The outboard side plate of a rocking track unit, for a seabed crawler, holds two wheels at their distance. Take the rocking axis as datum. There the plate passes a plastic bush of 100 mm and is bolted to a flange by four M12 bolts at ±58 mm along and ±66 mm up. The sprocket's bearing housing sits 351 mm aft, with a 95 mm spigot and four M8 screws on a 110 mm circle. The idler's axle lies 351 mm forward in a sliding block 70 mm high and 80 mm long. A screw jack 36 mm thick and 103 mm long lies behind the block, bears on this plate and pushes the block forward to tighten the belt. A belt guard is screwed on 215 mm above the datum with two M8 screws, 50 mm apart. One wheel can load this plate with 20 kN. Eight a year, in sea water.

A wheel load of 20 kN at 0.351 m bends the plate with 7 kN m at the rocking axis. A 20 mm plate of 6061-T6, 184 mm high, still has a section modulus of about 94,000 mm³ beside the 100.5 mm bush hole. That gives 74 MPa, without counting the ear above.

The plate is laser cut, then the bearing seats are bored and the threads tapped. It is bolted and not welded, so it keeps its full temper. The tension slot is 240 mm long and 70.6 mm high, which guides the block and leaves room for the jack and its travel. A narrower 20 mm slot runs on toward the pivot. The 57 mm strips above and below the slot bend on their own, to roughly 140 MPa at its rear end; this is an estimate still to be tested. An ear rises to 215 mm for the guard, whose screws go 17 mm into its top edge, in threads 18 mm deep. Further holes of 75 and 115 mm lie in the ear and ahead of the sprocket.

CAD program (build123d, mm):

```python
"""Outer bar."""

import math
from build123d import *

def polar(radius, angle, centre=(0, 0)):
    return centre[0] + radius * math.cos(math.radians(angle)), centre[1] + radius * math.sin(math.radians(angle))


def circle_of(count, radius, first=0, centre=(0, 0)):
    return [polar(radius, first + 360 * k / count, centre) for k in range(count)]


def grid(xs, ys):
    return [(x, y) for x in xs for y in ys]


def both(size, middle=0):
    return middle - size, middle + size


def shifted(places, by):
    return [(x + by[0], y + by[1]) for x, y in places]


PITCH = {3: 0.5, 6: 1, 8: 1.25, 10: 1.5, 12: 1.75, 16: 2, 20: 2.5}
CLEAR = {3: 3.4, 6: 6.6, 8: 9, 10: 11, 12: 13.5, 16: 17.5, 20: 22}
PLATE = 20
Y = Vector(0, 1, 0)
Z = Vector(0, 0, 1)
CUT = Mode.SUBTRACT
WHEEL_R = 250
VANES = 16
CORD_PLY = (4, 7)  # its faces, from the inside of the belt
LUG_COUNT = 30
CORD_R = WHEEL_R + sum(CORD_PLY) / 2
LUG_PITCH = 2 * math.pi * CORD_R / VANES  # along the cord, the same for belt and drive ring
WHEEL_X = (LUG_COUNT - VANES) * LUG_PITCH / 4
BAR_HALF = 92
BAR_NOSE = -460
EAR_Z = 215
PIVOT_BOLTS, EAR_HOLE, SIGHT_HOLE = grid(both(58), both(66)), (75, [(0, 145)]), (115, [(200, 0)])
BUSH_D = 100
PIVOT_HOLE = BUSH_D + 0.5
SLOT_XS = (-420, -180)
SLOT_HALF = 35
HOUSING_BOLTS = circle_of(4, 55, 45)
KEEPER_BOLTS = both(25)


def outline(*corners):
    """A face inside corners (x, y), or (x, y, radius) where they are rounded."""
    marks = []
    for k, corner in enumerate(corners):
        here, radius = Vector(corner[:2]), sum(corner[2:])
        back, on = ((Vector(corners[(k + step) % len(corners)][:2]) - here).normalized() for step in (-1, 1))
        half = math.radians(back.get_angle(on)) / 2
        reach = radius / math.tan(half)
        marks.append((here + back * reach, here + (back + on).normalized() * (radius / math.sin(half) - radius), here + on * reach))
    return joined(marks)


def joined(arcs):
    """A face from three-point arcs, with lines between them."""
    edges = []
    for (a, b, c), following in zip(arcs, arcs[1:] + arcs[:1]):
        if (a - c).length > 1e-6:
            edges.append(Edge.make_three_point_arc(a, b, c))
        if (c - following[0]).length > 1e-6:
            edges.append(Edge.make_line(c, following[0]))
    return Face(Wire(edges))


def disc(d, at=(0, 0)):
    return Pos(*at) * Face(Wire.make_circle(d / 2))


def layer(faces, z0, z1, mode=Mode.ADD):
    """Extrudes faces from z0 to z1."""
    extrude([Pos(0, 0, z0) * face for face in (faces if isinstance(faces, list) else [faces])], z1 - z0, dir=Z, mode=mode)


def plate(face, thickness, *holes, windows=()):
    """A plate about z = 0, with windows and (diameter, places) patterns of through holes."""
    layer(face, *both(thickness / 2))
    cuts = [*windows, *(disc(d, at) for d, places in holes for at in places)]
    if cuts:
        layer(cuts, *both(thickness), CUT)


def rods(d, starts, along, length, mode=Mode.ADD):
    with Locations(*(Plane(start, z_dir=along).location for start in starts)):
        Cylinder(d / 2, length, align=(Align.CENTER, Align.CENTER, Align.MIN), mode=mode)


def bores(d, starts, along, depth):
    rods(d, starts, along, depth, CUT)


def drilled(d, starts, along, depth):
    """Blind holes that end in the drill's point."""
    hole = Solid.revolve(Plane.XZ * outline((0, 0), (d / 2, 0), (d / 2, depth), (0, depth + 0.3 * d)), 360, Axis.Z)
    with Locations(*(Plane(start, z_dir=along).location for start in starts)):
        add(hole, mode=CUT)


def tapped(d, starts, along, depth, fine=None):
    """Blind threads, drilled two pitches deeper."""
    pitch = fine or PITCH[d]
    bores(d, starts, along, depth)
    drilled(round(d - pitch + 0.01, 1), starts, along, depth + 2 * pitch)


def side_bar(ear, *holes, windows=()):
    """X aft and Y up from the rocking axis: tension slot in front, pivot and its bolts in the middle, and an ear for the belt guard, of these half widths at root and top."""
    tail = WHEEL_X + BAR_HALF
    (x0, x1), (root, top) = SLOT_XS, ear
    plate(outline((BAR_NOSE, 32 - BAR_HALF), (BAR_NOSE + 32, -BAR_HALF), (tail, -BAR_HALF, BAR_HALF), (tail, BAR_HALF, BAR_HALF), (root, BAR_HALF, 10), (top, EAR_Z, 4), (-top, EAR_Z, 4),
                  (-root, BAR_HALF, 10), (BAR_NOSE + 32, BAR_HALF), (BAR_NOSE, BAR_HALF - 32)),
          PLATE, (PIVOT_HOLE, [(0, 0)]), (CLEAR[12], PIVOT_BOLTS), *holes,
          windows=[*windows, outline((x0, -SLOT_HALF - 0.3, 2), (x1, -SLOT_HALF - 0.3, 2), (x1, -10), (-110, -10, 10), (-110, 10, 10), (x1, 10), (x1, SLOT_HALF + 0.3, 2), (x0, SLOT_HALF + 0.3, 2))])
    tapped(8, [(x, EAR_Z, 0) for x in KEEPER_BOLTS], -Y, 18)


with BuildPart() as bar:
    side_bar((62, 85), EAR_HOLE, SIGHT_HOLE, (95.3, [(WHEEL_X, 0)]), (8, shifted(HOUSING_BOLTS, (WHEEL_X, 0))))

result = bar.part
```
